Ring and little finger of a prosthetic hand swing together on one fixed steel stem, 5.43 mm in diameter. Each finger has an aluminium core 3 mm thick with a 7.00 mm hole. From the ring finger's face that looks away from the little finger, the cores lie at 0 to 3 mm and at 15 to 18 mm. A screw head closes the stem at 18.3 mm.

Your part keeps the cores at that distance, carries them on the stem and makes them turn as one. A push of 25 N on the little fingertip puts up to 1.6 N m between the cores. The ring fingertip can take another 25 N at the same time.

Between the cores a strap passes 5.5 mm from the stem's axis. The fingers swing 41° with every grip, in grease, and sweat may get in. We make 1,000 hands a year.

Spacer, bearing and torque tube become one piece here, turned from phosphor bronze, which runs well on the greased steel stem. The bore is 5.5 mm over the full 18 mm. Two fingers at 25 N press on it with 50 / (18 × 5.5) = 0.5 MPa.

The middle is 8 mm across and 12 mm long. Its shoulders set the distance between the cores, and it clears the strap by 1.5 mm. Each end is 3 mm long and 7.04 mm across, 0.04 mm over the core's hole. A smooth press in so thin a ring could slip, so the ends are knurled and bite into the aluminium. At 1.6 N m the section there, 7.04 outside and 5.5 inside, sees 37 MPa in shear.

The knurl is rolled while the bar is still solid, because the finished wall of under 0.8 mm would give way. Nickel protects the bare middle; the fits stay unplated.

CAD program (FreeCAD, mm):

```python
"""Finger spacer. The bush of ring and little finger. Its knurled ends, drawn plain, are pressed into both cores, so it carries the little finger's torque past the strap between them.

Z runs along the stem toward the little finger. The ring finger's face that looks away from the little finger lies at z = 17."""

import FreeCAD as App
import Part
from FreeCAD import Vector

BUSH_TIGHT = 0.04
OUTER_T = 3
RING_X = 17
LITTLE_X = 32
SPACER_D = 8
STEM_D = 5.5
SPACER_SEAT_D = 7  # the cores' holes, which take the spacer's knurled ends


def lathe_points(outside, inside):
    """The half section of a turned piece as points on the XZ plane, up the outside and down the bore, with its chamfers."""
    nodes = [(Vector(n[0] / 2, 0, n[1]), n[2] if len(n) > 2 else 0) for n in [*outside, *inside[::-1]]]
    points = []
    for k, (corner, size) in enumerate(nodes):
        neighbours = (nodes[k - 1][0], nodes[(k + 1) % len(nodes)][0])
        points += [corner + (n - corner).normalize() * size for n in neighbours] if size else [corner]
    return points


def turned(outside, inside):
    points = lathe_points(outside, inside)
    profile = Part.Face(Part.makePolygon(points + points[:1]))
    return profile.revolve(Vector(0, 0, 0), Vector(0, 0, 1), 360)


SPACER_SEAT = SPACER_SEAT_D + BUSH_TIGHT
SPACER = ([(SPACER_SEAT, RING_X, 0.2), (SPACER_SEAT, RING_X + OUTER_T), (SPACER_D, RING_X + OUTER_T, 0.1), (SPACER_D, LITTLE_X, 0.1), (SPACER_SEAT, LITTLE_X), (SPACER_SEAT, LITTLE_X + OUTER_T, 0.2)],
          [(STEM_D, RING_X, 0.15), (STEM_D, LITTLE_X + OUTER_T, 0.15)])

result = turned(*SPACER)
Part.show(result)
```
